- Removable top cover over the tail bay of a low tug robot. Datum: the tow pin's axis; x across, y toward the tail, z up from the body's flanges.
- It lies on two flanges, flat from x = 165 to 188 on each side, with M5 threads at x = ±177, y = -90 and +60.
- The neighbouring cover ends at y = -120.5; the body ends at y = +90.
- A 30 mm pin rises through it. Lowered, its end stands at z = 4.
- A breaker's rocker, 18 x 46 (long side along y), is centred at x = 146, y = -10, with its top at z = 3.5. It stays in place when the cover comes off.
- Trolleys pass overhead, so nothing may snag.
- Someone may kneel on it in service: 500 N.
- Dry indoor use. Weight is welcome, since the tug grips by its own mass.
- 150 a year.

The lowered pin and the rocker settle the thickness: with 4 mm, the pin ends level with the face and the rocker 0.5 mm below it.

Steel suits a machine that wants weight, so this is S235 sheet, laser-cut, countersunk and powder coated. It stays flat, with no folds. Between the flanges it spans 330 mm. At 500 N in the middle the moment is 500 x 330 / 4 = 41 N m; beside the pin's hole 175 mm of width remains, or 467 mm³, so the stress is 88 MPa.

The plate is 376 x 209 mm, which keeps it on the flat of the flanges and leaves narrow seams at both ends. The pin's hole is 34 mm, 2 mm clear all round, and the rocker's window is 21 x 49, 1.5 mm clear. Four countersinks take 11.2 mm screw heads flush, so nothing stands up under a trolley.

CAD program (OpenSCAD, mm):

```openscad
// Rear deck, drawn half a turn round from the brief: the pin's axis stands at
// x = 0, y = -465, the tail lies toward -y, and the rocker's window at -x.
// z = 0 is the underside, which lies on the flanges.

$fn = 96;

BODY_Y = 555;
DECK_T = 4;
DECK_X = 188;
SEAM = 0.5;
BULKHEAD_Y = 345;
DECK_SCREW_X = 177;
END_DECK_SCREW_Y = [-525, -375];
PIN_Y = 465;
PIN_D = 30;
BREAKER_AT = [146, 455];
BREAKER_CUT = [21, 49];
SINK = [11.2, 6];  // ISO 10642 M5 head, and the hole under it
eps = 0.01;

module oblong(x0, x1, y0, y1, r) {
    offset(r) offset(delta = -r)
        translate([x0, y0]) square([x1 - x0, y1 - y0]);
}

module centred(size, r) {
    oblong(-size[0] / 2, size[0] / 2, -size[1] / 2, size[1] / 2, r);
}

module hole(d, depth) {
    translate([0, 0, -eps]) cylinder(d = d, h = depth + 2 * eps);
}

// A 90 degree countersink, open at z = t
module countersunk(t) {
    sink = (SINK[0] - SINK[1]) / 2;
    hole(SINK[1], t);
    translate([0, 0, t - sink])
        cylinder(r1 = SINK[1] / 2, r2 = SINK[0] / 2 + eps, h = sink + eps);
}

SIDES = [1, -1];

module end_deck() {
    difference() {
        linear_extrude(DECK_T)
            oblong(-DECK_X, DECK_X, SEAM - BODY_Y, -BULKHEAD_Y - SEAM, 2);
        translate([0, -PIN_Y, 0]) hole(PIN_D + 4, DECK_T);
        for (s = SIDES, y = END_DECK_SCREW_Y)
            translate([s * DECK_SCREW_X, y, 0]) countersunk(DECK_T);
    }
}

difference() {
    end_deck();
    translate([-BREAKER_AT[0], -BREAKER_AT[1], -eps])
        linear_extrude(DECK_T + 2 * eps) centred(BREAKER_CUT, 2);
}
```
